- Joins a removable landing leg to the flank of a drone's frame. Two per aircraft, 40,000 a year.
- Datum: centre of the socket's mouth, z up along the leg, x fore and aft. The leg leans 25° from the vertical, its foot outward.
- The frame's flank is vertical. Its four M3 threads, 5.3 mm deep, lie at ±19.5 mm fore and aft and ±7 mm in height round a point 32 mm inboard of the mouth and 38.2 mm above it.
- The leg ends in a plug Ø22.4 × 25 mm. A 3.2 mm slot across its tip, 4.5 mm deep, fits over a Ø3 × 28 mm pin that lies along x at z = 22.5.
- A hand-turned collar with an M28 × 1.5 inside thread, 11.5 mm long, holds the plug in.
- Landing: 188 N upward on the skid, 130 mm outboard of the flank and 98 mm outboard of the mouth.
- Rain, −20 to 50 °C.

A slanted tube that has to meet a vertical wall is awkward to machine from solid, and simple to cast. A380 is die-cast along the leg's axis; thread and bore are then turned.

The landing puts 188 × 0.13 = 24.4 N m on the flange. It pivots on its upper edge, about 17 mm above the lower screws, so those two pull about 700 N each, well within an M3. The flange is 5 mm thick. Each lower screw stands 9.3 mm clear of the body, so its 700 N bend a strip about 16 mm wide with 6.5 N m: about 98 MPa, where A380 yields at about 160. A flange of 3.5 mm would leave the screws 11 mm clear, and 7.7 N m would put about 235 MPa on it. The screws are M3 × 10, which reach 5 mm into the frame's threads.

The plug runs in a 22.5 mm bore, 26 mm deep. The thinnest ring is the groove behind the thread, 25.8 mm outside: 19.4 N m there, on 711 mm³, gives 27 MPa.

Above the thread the body is 29 mm across and widens by 1° per side for the die, so the 28 mm pin stays below the surface. Beyond the plug the inside is cored out to save weight, with 2.5 mm left at the flank and at the top.

The part in CadQuery (millimetres):

```python
"""Leg socket."""

import math
import cadquery as cq


def tan(degrees):
    return math.tan(math.radians(degrees))


CLEAR = {2: 2.4, 2.2: 2.6, 2.5: 2.9, 3: 3.4}
LOCK_THREAD = 28
FRAME_HALF = 60
RELIEF_W = 3
RELIEF_D = 25.8
SKID_Y, SKID_Z, SPLAY = 190, 11.5, 25
LEG_MOUTH, LEG_SOCKET_D, LEG_THREAD_L = 232, 29, 10
LEG_FLANGE, LEG_FLANGE_T, LEG_FLANGE_Z = (49, 24), 5, 260  # the lower screws bend the flange on landing
LEG_SCREWS = [(x, z) for x in (19.5, -19.5) for z in (7, -7)]
PLUG_D = 22.4
PLUG_L = 25
PLUG_NOTCH = 4.5
LEG_PIN_D = 3
LEG_PIN_L = 28


def turned(profile):
    """Revolves a half section of (radius, height) about the Z axis."""
    return cq.Workplane("XZ").polyline(profile).close().revolve(360, (0, 0), (0, 1))


LEG = cq.Location((0, SKID_Y, SKID_Z), (SPLAY, 0, 0))
LEG_SEAT = cq.Plane(
    (LEG * cq.Location((0, 0, LEG_MOUTH))).inverse
    * cq.Location(cq.Plane((0, FRAME_HALF, LEG_FLANGE_Z), (-1, 0, 0), (0, 1, 0)))
)
LEG_SOCKET_TOP = LEG_SEAT.toWorldCoords((0, 10.4, 0)).z  # the flange's upper edge on the flank, 1.7 above the upper screws' holes
LEG_PIN_Z = PLUG_L - PLUG_NOTCH + LEG_PIN_D / 2 + 0.5


def leg_socket_casting():
    top, r = LEG_SOCKET_TOP, LEG_SOCKET_D / 2
    core = (
        turned([(0, -1), (PLUG_D / 2 - 0.2, -1), (PLUG_D / 2 - 1.2, top - 2.5), (0, top - 2.5)])
        .faces(">Z").edges().fillet(1.5)
        .intersect(cq.Workplane(LEG_SEAT).workplane(offset=2.5).rect(200, 200).extrude(100))
    )
    flange = (
        cq.Workplane(LEG_SEAT)
        .center(0, 5)
        .placeSketch(cq.Sketch().rect(LEG_FLANGE[0], LEG_FLANGE[1] + 10).vertices().fillet(4))
        .extrude(LEG_FLANGE_T, taper=6)
    )
    return (
        turned([(0, 0), (r, 0), (r + top * tan(1), top), (0, top)])
        .intersect(cq.Workplane(LEG_SEAT).rect(200, 200).extrude(100))
        .union(flange)
        .cut(cq.Workplane("XY", origin=(0, 0, top)).rect(200, 200).extrude(50))
        .cut(core)
    )


crest, relief = LOCK_THREAD / 2, LEG_THREAD_L + RELIEF_W
thread = turned([
    (crest - 1, 0), (crest, 1), (crest, LEG_THREAD_L), (RELIEF_D / 2, LEG_THREAD_L),
    (RELIEF_D / 2, relief), (crest + 3, relief), (crest + 3, 0),
])
bore = turned([
    (0, 0), (PLUG_D / 2 + 0.55, 0), (PLUG_D / 2 + 0.05, 0.5),
    (PLUG_D / 2 + 0.05, PLUG_L + 1), (0, PLUG_L + 1),
])
pin = (
    cq.Workplane("YZ", origin=(0, 0, LEG_PIN_Z))
    .circle((LEG_PIN_D - 0.02) / 2)
    .extrude(LEG_PIN_L, both=True)
)
screws = cq.Workplane(LEG_SEAT).pushPoints(LEG_SCREWS).circle(CLEAR[3] / 2).extrude(LEG_FLANGE_T)

result = leg_socket_casting().cut(thread).cut(bore).cut(pin).cut(screws)
```
